This part carries the magnetic ring by which a robot joint measures its output angle. It sits on a tube that turns with the output at up to 25 rpm.

All heights are from the rear face of the ball bearing that guides the tube.
- Tube: 11.99 mm outside, ending at 8.4 mm.
- Bearing: the inner ring, 14 mm across, turns with the tube. The outer ring spins with the motor.
- A motor part with a 16 mm hole surrounds the tube up to 1.7 mm, and turns at 3,025 rpm.
- Magnetic ring: 55 mm outside, 42 mm inside, 1 mm thick.
- The sensor's top is at 5.5 mm, facing away from the bearing, and needs 0.4 mm of air to the ring.
- A circuit board begins at 12 mm.
- The part must come off the tube for service, and go back without setting the gap again.

Yearly need: 6,000.

The gap is what matters, so the hub sets it by its own length. Its front end stops on the bearing's inner ring, and the magnetic ring's face then lies at 5.9 mm, 0.4 mm above the sensor. Nobody has to measure at refitting.

The front end is chamfered to 13.8 mm, so that it touches only the inner ring. Its 15 mm neck passes the motor part's 16 mm hole with 0.5 mm all round, and the wider boss begins 0.5 mm behind that part.

The magnetic ring is bonded on a 41.98 mm pilot against a flange 55 mm across and 1.5 mm thick, which supports it over its full width.

Two M2 set screws, 90° apart, go through the 16.4 mm boss and push the hub to one side of its 12 mm bore. The drag is slight, so they suffice and come loose with a key. Everything but their threads is turned from 6061-T6, so bore, stop and pilot run true together.

The model, in build123d:

```python
"""Large output code hub. Carries the output's code ring; it stops on the inner ring of the tube's bearing, which sets the sensor's gap. Two set screws hold it.

Drawn in the joint's frame: the bearing's rear face, from which the brief counts its heights, lies at z = 49, and +z leads away from the bearing."""

import math
from dataclasses import dataclass
from build123d import *

CLOSE = 0.02  # off the pilot on which the magnetic ring is bonded
SNUG = 0.01  # off the seat of an encoder hub


@dataclass(frozen=True)
class Size:
    """What differs between the large and the small joint module."""
    name: str
    barrel: float  # housing diameter
    port_d: float
    port: float  # from the axis to the port's mating face
    blend: float  # between port and barrel
    scallop: float  # height of the arch on each flank
    rim: float  # z at which the slanted rear rim crosses the axis
    room: float  # inside diameter at the floor of the wire gap
    draft: float
    top: float  # z of the cap's face
    cap_wall: float
    cap_round: float
    face: float  # z of the output face
    spigot: float  # diameter of output flange and housing nose
    lip: float  # depth of a port's socket
    plate: float  # thickness of a keyhole flange
    gap: float  # spanner gap behind it
    nose: float  # length of the seat for ring and band
    screw: float  # thread of coupling, reducer, output and support screws
    coupling_pcd: float
    keyhole: float
    washer: float  # thickness of the captive washer under a coupling screw
    face_ring: float  # O-ring in a keyhole flange's face
    ratio: int
    gear: float  # z of the circular spline's face
    gear_d: float  # outside of the crossed roller bearing
    gear_length: float
    gear_pcd: float
    gear_screws: int
    race_d: float  # between the rings of the crossed roller bearing
    race_at: float  # from the circular spline's face to the outer ring
    spline_d: float
    spline_width: float
    output_pcd: float
    output_angles: tuple  # of the output screws in each quarter
    cup_d: float  # flexspline
    cam_pcd: float
    cam_screw: float
    shelf: float  # thickness of the wall that carries the reducer
    seal: tuple  # bore, outside, width
    o_ring: float
    bearing: tuple  # bore, outside, width, outside of the inner ring
    stator: tuple  # outside, bore, stack, end windings
    stator_at: float
    rotor_bore: float
    sleeve: tuple  # outside, bore behind the stator
    support: float  # z of the motor support's seat
    rib_core: float  # depth to which the ribs are cored
    post_pcd: float  # standoffs and support screws
    drum: float  # outside of the brake drum
    pin_r: float  # radius at which the brake pin stands
    star: tuple  # brake disc: spokes, diameter of its ring, a spoke's width and fillet at the root
    lining: tuple  # bore, outside
    slinger: float  # outside of a friction washer
    shim: float  # outside of the DIN 988 ring behind the brake spring
    lead_r: float  # radius at which the motor leads rise
    lead_hole: float
    tube: float  # wire tube
    tube_bearing: tuple  # at its rear end; sizes as for bearing
    hub_pcd: float
    bundle: float  # bore of a wire bush
    pole_pairs: int  # on a code ring's master track; the nonius track has one less
    board_d: float
    cap_post: float
    lengths: tuple  # of the coupling, reducer, output, support and cam screws

    front = property(lambda s: s.tip + s.nose)  # where the paint begins
    tip = property(lambda s: s.face + s.plate + s.gap)
    brim = property(lambda s: s.gear + s.gear_length)
    seat = property(lambda s: s.brim + SEAL_PLATE)
    floor = property(lambda s: s.seat + s.shelf)
    deck = property(lambda s: s.support + s.bearing[2] + SHOULDER)
    rear_bearing = property(lambda s: s.support - GREASE_WELL)
    cover = property(lambda s: s.deck + DRUM_HEIGHT + COVER)
    board = property(lambda s: s.deck + BOARD_POST)
    front_bearing = property(lambda s: s.face + HUB_PLATE + HUB_WEB + PRELOAD_HEIGHT)
    neck = property(lambda s: s.spline_d + 4)
    hub_d = property(lambda s: s.hub_pcd + 8)
    tube_bore = property(lambda s: s.tube_bearing[0] - 2 * TUBE_WALL)
    shaft_end = property(lambda s: s.deck + SHAFT_STUB)
    chamber = property(lambda s: 2 * s.pin_r - 2)  # diameter of the room in which the brake disc turns
    solenoid_r = property(lambda s: (s.code_ring + SOLENOID_D + 1) / 2)  # clear of the code rings
    track = property(lambda s: s.pole_pairs * POLE / math.pi)  # radius of the master track
    code_ring = property(lambda s: round(2 * s.track + 3))
    code_bore = property(lambda s: s.code_ring - 2 * CODE_WIDTH)
    reader = property(lambda s: s.track - TRACK_PITCH / 2 - SENSOR_AT)  # radius of the encoder board's inner edge


LARGE = Size("Large", barrel=120, port_d=118, port=59.5, blend=2.5, scallop=31.5, rim=48, room=110.5, draft=1.2,
             top=85, cap_wall=2.5, cap_round=7, face=-81, spigot=114, lip=5, plate=6, gap=4.5, nose=6.5,
             screw=4, coupling_pcd=102, keyhole=9, washer=0.8, face_ring=88,
             ratio=121, gear=-62, gear_d=110, gear_length=34, gear_pcd=102, gear_screws=12, race_d=88, race_at=12,
             spline_d=85, spline_width=10, output_pcd=77, output_angles=(15, 45, 75), cup_d=64, cam_pcd=33, cam_screw=3, shelf=6,
             seal=(40, 50, 4), o_ring=90, bearing=(25, 37, 7, 28.8), stator=(85, 63, 23, 5.5), stator_at=-11, rotor_bore=51,
             sleeve=(92, 81), support=25, rib_core=27, post_pcd=100, drum=90, pin_r=32,
             star=(3, 35, 7.5, 6), lining=(27, 34), slinger=40, shim=35, lead_r=37, lead_hole=8,
             tube=14, tube_bearing=(12, 18, 4, 14), hub_pcd=26, bundle=5.5, pole_pairs=64, board_d=108, cap_post=15, lengths=(14, 35, 30, 16, 16))
SEAL_PLATE = 5.5
SHOULDER = 1
HUB_PLATE = 2.5
HUB_WEB = 4
TUBE_WALL = 1
DRUM_HEIGHT = 8
COVER = 3
GREASE_WELL = 1.5  # under the deck; the lower friction washer turns in it, and flings off what the rear bearing may weep
PRELOAD_HEIGHT = 1.2
SOLENOID_D = 13
SHAFT_STUB = 12  # from the deck to the rotor shaft's end
CODE_BACK = 1.5
CODE_SCREW = 2
CODE_SCREW_ANGLES = (135, 225)
OUTPUT_SET_SCREW = 2
POLE, TRACK_PITCH, SENSOR_AT = 1.28, 3.6, 3.5  # of the iC-MU: pole width, from master to nonius track, from the board's edge to its middle
CODE_RING, CODE_WIDTH, READ_GAP = 1, 6.5, 1.3  # a sensor is 0.9 high, which leaves 0.4 of air
READER_POST = 8
PCB = 1.6
BOARD_POST = 28
CUT = Mode.SUBTRACT


def outline(corners):
    """A section's corners as (radius, z), with their chamfers cut."""
    points = []
    for before, corner, after in zip(corners[-1:] + corners[:-1], corners, corners[1:] + corners[:1]):
        here = Vector(corner[0] / 2, corner[1])
        ends = [here + (Vector(n[0] / 2, n[1]) - here).normalized() * corner[2] for n in (before, after)] if corner[2:] else [here]
        points += [(p.X, p.Y) for p in ends]
    return points


def section(corners):
    with BuildSketch(Plane.XZ) as sketch:
        Polygon(*outline(corners), align=None)
    return sketch.sketch


def discs(points, d, height, plane=Plane.XY):
    with BuildSketch(plane.offset(height)) as sketch:
        with Locations(*points):
            Circle(d / 2)
    return sketch.sketch


def radial(angle):
    """A plane through the axis, whose normal points outward at that angle and whose y runs along the axis."""
    return Plane.YZ.rotated((0, 0, angle))


def output_ring_at(s):
    return s.cover + READER_POST + PCB + READ_GAP


def motor_ring_at(s):
    return s.cover + READER_POST - READ_GAP - CODE_RING


def output_hub_screws(s):
    tip = (s.tube_bearing[0] - SNUG) / 2
    return output_ring_at(s) - 1.8, tip, s.tube_bearing[0] / 2 + OUTPUT_SET_SCREW + 0.2


def output_hub_section(s):
    (bore, _, width, race), boss = s.tube_bearing, 2 * output_hub_screws(s)[2]
    start, clear, seat = s.shaft_end + width, motor_ring_at(s) + CODE_RING + 0.5, output_ring_at(s) + CODE_RING
    return [(bore, start), (race + 1, start, 0.6), (race + 1, clear), (boss, clear), (boss, output_ring_at(s)), (s.code_bore - CLOSE, output_ring_at(s), 0.3),
            (s.code_bore - CLOSE, seat), (s.code_ring, seat), (s.code_ring, seat + CODE_BACK, 0.3), (bore, seat + CODE_BACK, 0.3)]


L = LARGE
s = L

z, tip, mouth = output_hub_screws(s)
with BuildPart() as hub:
    revolve(section(output_hub_section(s)))
    for angle in CODE_SCREW_ANGLES:
        extrude(discs([(0, z)], CODE_SCREW, mouth, radial(angle)), tip - mouth - 1, mode=CUT)

result = hub.part
```
